Coolant enters and leaves a flat aluminium water block through short rigid tubes, and a soft hose is clamped on the end of each.

Datum: the block's end face, with z outward along the tube.

- Socket in the 6061 block: 9.1 mm wide, 7 mm deep, its mouth opened to 9.5 mm; a 6 mm passage follows.
- Hose: 8 mm bore, with a clamp 9 mm wide. It is pulled off and refitted in service.
- Free end between z = 70 and z = 90.
- A circuit board lies 8.7 mm below the axis as far as z = 30.
- Flow: 1.5 l/min of glycol-water, at 1.5 m/s at most.
- Pressure: 10 bar proof.
- A hose may drag the free end sideways with 70 N.
- 6,000 a year.

The sideways pull sizes the wall. With the free end at z = 76, 70 N gives 5.3 Nm at the block's face, where the section is the 9 mm spigot round a 6 mm bore: 93 MPa. The tube is 6061, brazed into the block and aged with it to about 170 MPa, so it holds. The 6 mm bore carries the flow at 0.88 m/s.

The spigot fills the 7 mm socket with 0.05 mm of braze gap all round, and has a 0.3 mm lead-in. Outside, the tube is 10 mm wide, so a shoulder stops it on the block's face.

It is turned from drawn tube, so nothing may exceed 10 mm. The nose starts at 7.2 mm to enter the hose and rises to a 9.5 mm barb with a square back. Behind that, an 8.2 mm neck, 10.5 mm long, takes the clamp.

The part in FreeCAD (millimetres):

```python
"""Hose tube."""

import FreeCAD as App
import Part
from FreeCAD import Vector

SOCKET_L = 7
TUBE_D = 10
TUBE_OUT = 76
NOSE_D, BARB_D, NECK_D = 7.2, 9.5, 8.2
BARB_L, BARB_LAND, RAMP_L, TIP_L = 4.5, 0.5, 1.5, 17
TUBE_BORE, SPIGOT_D, LEAD_IN = 6, 9, 0.3


def tip_profile():
    """Radius and distance from the free end: nose, barb with a square back, and the neck that takes the hose clamp."""
    return [(NOSE_D / 2, 0), (BARB_D / 2, BARB_L), (BARB_D / 2, BARB_L + BARB_LAND),
            (NECK_D / 2, BARB_L + BARB_LAND), (NECK_D / 2, TIP_L - RAMP_L), (TUBE_D / 2, TIP_L)]


points = [
    (TUBE_BORE / 2, -SOCKET_L),
    (SPIGOT_D / 2 - LEAD_IN, -SOCKET_L),
    (SPIGOT_D / 2, LEAD_IN - SOCKET_L),
    (SPIGOT_D / 2, 0),
    (TUBE_D / 2, 0),
    *[(r, TUBE_OUT - s) for r, s in reversed(tip_profile())],
    (TUBE_BORE / 2, TUBE_OUT),
]
profile = Part.makePolygon([Vector(r, 0, z) for r, z in points + points[:1]])
result = Part.Face(profile).revolve(Vector(0, 0, 0), Vector(0, 0, 1), 360)
Part.show(result)
```
